- Opens and shuts the vacuum to a wafer chuck: pilot gas lifts it, a spring returns it.
- Datum: the lower edge of the valve seat, on the axis.
- Seat: a 7.8 mm bore opening at 90° to 12 mm. It also stops the piston.
- Stem bore: 12.8 mm, from 2.1 to 24.8 mm. The 7 mm vacuum inlet enters it sideways, centred at 8.3 mm.
- Cylinder: 25.5 mm, from 24.8 mm to a floor at 32.8 mm. Gas at 4.1 to 4.8 bar enters at its lower end. The upper end is vented.
- Stroke: 2.5 mm, ending on that floor.
- Spring: 13 mm across, pressing on the top with 58 N shut and 82 N open.
- Both bores are polypropylene. The vacuum carries some solvent vapour, and gas must not leak into it.
- 400 valves a year.

The gas acts on the ring between cylinder and stem, π/4 × (25.5² - 12.8²) = 382 mm². At 4.1 bar that gives 157 N, nearly twice the spring's 82 N, which leaves plenty for friction.

Acetal slides well in polypropylene, stands the vapour and turns cleanly. Stem and head are cut in one chucking, because they run in two bores on one axis. Each is 0.2 mm smaller than its bore and has an O-ring squeezed only 13%, so that it slides. The stem's ring stays above the inlet through the whole stroke and keeps the gas out of the vacuum.

At the tip, a 6.2 mm neck holds the sealing O-ring between a 7.4 mm nose and an 11.2 mm rim. The rim lands on the cone, so the ring is not crushed. Above it the stem narrows to 7 mm. This leaves 90 mm² for the suction there, and 30 mm² past the lifted rim. A 2 mm deep recess in the head centres the spring.

CAD program (FreeCAD, mm):

```python
"""Valve piston. The poppet at its tip holds the seat's O-ring in a neck; the suction passes round the waist.

z = 0 is the middle of the neck. With the valve shut, it lies 0.8 mm above the brief's datum, the seat's lower edge.
"""

import FreeCAD as App
import Part
from FreeCAD import Vector

SPRING_PLAY = 0.5
CYLINDER_D = 25.5
STEM_BORE = 12.8
PISTON_L = 29.5
PISTON_T = 5
PISTON_PLAY = 0.2
STEM_RING_AT = 16.2
POPPET_D, POPPET_NECK, POPPET_NOSE, WAIST_D, WAIST = 11.2, (6.2, 1.8), (7.4, 2), 7, (2.5, 13)
VALVE_SPRING_D = 13
VALVE_SPRING_SEAT = 2
RING = {"003": (1.42, 1.52), "008": (4.47, 1.78), "010": (6.07, 1.78), "011": (7.65, 1.78), "012": (9.25, 1.78), "014": (12.42, 1.78),
        "017": (17.17, 1.78), "020": (21.95, 1.78), "024": (28.3, 1.78), "028": (34.65, 1.78), "029": (37.82, 1.78),
        "031": (44.17, 1.78), "110": (9.19, 2.62), "117": (20.29, 2.62), "155": (101.27, 2.62), "173": (215.57, 2.62)}
GROOVE = {1.78: (2.4, 1.4), 2.62: (3.5, 2.1)}  # cord: groove's width, and the squeezed height
SLIDING_H = 1.55  # the rings of stem and head are squeezed only 13%, so that they slide


def cylinder(r, z0, z1):
    return Part.makeCylinder(r, z1 - z0, Vector(0, 0, z0))


def ring(r0, r1, z0, z1):
    """An annular groove about z."""
    return cylinder(max(r0, r1), z0, z1).cut(cylinder(min(r0, r1), z0, z1))


def radial_groove(size, mate_d, z, way, height):
    """The groove of an O-ring that seals on mate_d: outward from a shaft (1) or inward from a bore (-1)."""
    width = GROOVE[RING[size][1]][0]
    return ring(mate_d / 2 - way, mate_d / 2 + way * height, z - width / 2, z + width / 2)


stem_r, head_r, under = (STEM_BORE - PISTON_PLAY) / 2, (CYLINDER_D - PISTON_PLAY) / 2, PISTON_L - PISTON_T
(nose_d, nose_l), (neck_d, neck_l) = POPPET_NOSE, POPPET_NECK

piston = cylinder(nose_d / 2, -nose_l, neck_l / 2).multiFuse([
    cylinder(POPPET_D / 2, neck_l / 2, WAIST[1]),
    cylinder(stem_r, WAIST[1], under),
    cylinder(head_r, under, PISTON_L),
]).removeSplitter()

for groove in (
    ring(neck_d / 2, stem_r, -neck_l / 2, neck_l / 2),
    ring(WAIST_D / 2, head_r, *WAIST),
    radial_groove("012", STEM_BORE, STEM_RING_AT, -1, SLIDING_H),
    radial_groove("020", CYLINDER_D, PISTON_L - PISTON_T / 2, -1, SLIDING_H),
):
    piston = piston.cut(groove)
piston = piston.cut(cylinder((VALVE_SPRING_D + SPRING_PLAY) / 2, PISTON_L - VALVE_SPRING_SEAT, PISTON_L))

result = piston.removeSplitter()
Part.show(result)
```
